The load frame of a pallet robot narrows at its corners so that it can find its way between a stand's uprights. We need the slanted member there, 800 a year. It starts at the end of a lengthwise side member and finishes at a crosswise end member, 88.2 mm further along and 39.3 mm further in, measured between the joints' centres. Both neighbours are steel tubes 30 mm wide and 50 mm high, with level tops. An aluminium guide strip lies along the outer face and needs two M5 fixings at mid-height, 30 and 85 mm from the first joint along the member's axis; the inside of the frame can't be reached there. The end member hands over 750 N of pallet load.

The two joints fix the line: 96.5 mm long and slanted by 24°. I continue the neighbours' section with 30 x 50 x 2.5 mm S355 tube, so that tops and faces run through and the corners can be welded all round. The beads on the outer face and the top are then ground flush, because the guide strip and the pallet lie there.

Each saw cut halves its corner. The tube turns 24° from the side member, so that end is cut at 12°. It turns another 66° to the end member, so the other end is cut at 33°.

The load is light for this tube. 750 N × 96.5 mm = 72 N m on 4,500 mm³ gives about 16 MPa.

Nobody can hold a nut inside a closed tube, and a 2.5 mm wall is thin for an M5 thread. Two 7 mm holes in the outer wall therefore take blind rivet nuts. They are drilled before welding, while the short tube is easy to clamp in a jig.

The model, in build123d:

```python
"""Corner tube."""

import math
from build123d import *

ADAPTER_Y = 600
TAPER_Y = 500
ADAPTER_TAPER = 24
TUBE_H = 50
TUBE_W = 30
TUBE_WALL = 2.5
RAIL_END_SCREWS = (30, 85)
RIVET_HOLE = 7
CUT = Mode.SUBTRACT
UP = (0, 0, 1)
RIGHT = (1, 0, 0)
OUT = (0, 1, 0)


def facing(point, way):
    """The place at a point whose z axis points that way, with its x axis level."""
    across = Vector(UP).cross(Vector(way))
    return Plane(origin=point, x_dir=across if across.length > 1e-9 else RIGHT, z_dir=way).location


def rod(d, z0, z1, *places, mode=Mode.ADD):
    """A cylinder from z0 to z1 along each place's z axis."""
    with Locations(*[place * Pos(0, 0, (z0 + z1) / 2) for place in places or [Pos()]]):
        Cylinder(d / 2, abs(z1 - z0), mode=mode)


def drill(d, depth, *places):
    """Holes into the faces at these places."""
    rod(d, -depth, 0, *places, mode=CUT)


def rounded(w, h, r, place=Plane.XY):
    with BuildSketch(place) as shape:
        SlotOverall(w, h) if 2 * r >= h else RectangleRounded(w, h, r)
    return shape.sketch


def box_tube(w, h, wall, y0, y1):
    """Rectangular hollow section, EN 10219, along y."""
    extrude(rounded(w, h, 2 * wall, Plane.XZ.offset(-y0)), y1 - y0, dir=OUT)
    extrude(rounded(w - 2 * wall, h - 2 * wall, wall, Plane.XZ.offset(-y0)), y1 - y0, dir=OUT, mode=CUT)


def mitre(y, way, angle):
    """Saws a tube off through (0, y); the cut moves along y by tan(angle) times x."""
    split(bisect_by=Plane(origin=(0, y, 0), z_dir=(-way * math.tan(math.radians(angle)), way, 0)), keep=Keep.BOTTOM)


TAPER_RAD = math.radians(ADAPTER_TAPER)
SIDE_TUBE_Y = TAPER_Y - TUBE_W / 2 * math.tan(TAPER_RAD / 2)
END_TUBE_Y, END_MITRE = ADAPTER_Y - TUBE_W / 2, (90 - ADAPTER_TAPER) / 2
CORNER_TUBE_L = (END_TUBE_Y - SIDE_TUBE_Y) / math.cos(TAPER_RAD)

with BuildPart() as tube:
    box_tube(TUBE_W, TUBE_H, TUBE_WALL, -TUBE_W, CORNER_TUBE_L + TUBE_W)
    mitre(0, -1, -ADAPTER_TAPER / 2)
    mitre(CORNER_TUBE_L, 1, END_MITRE)
    drill(RIVET_HOLE, 2 * TUBE_WALL, *[facing((TUBE_W / 2, y, 0), RIGHT) for y in RAIL_END_SCREWS])

result = tube.part
```
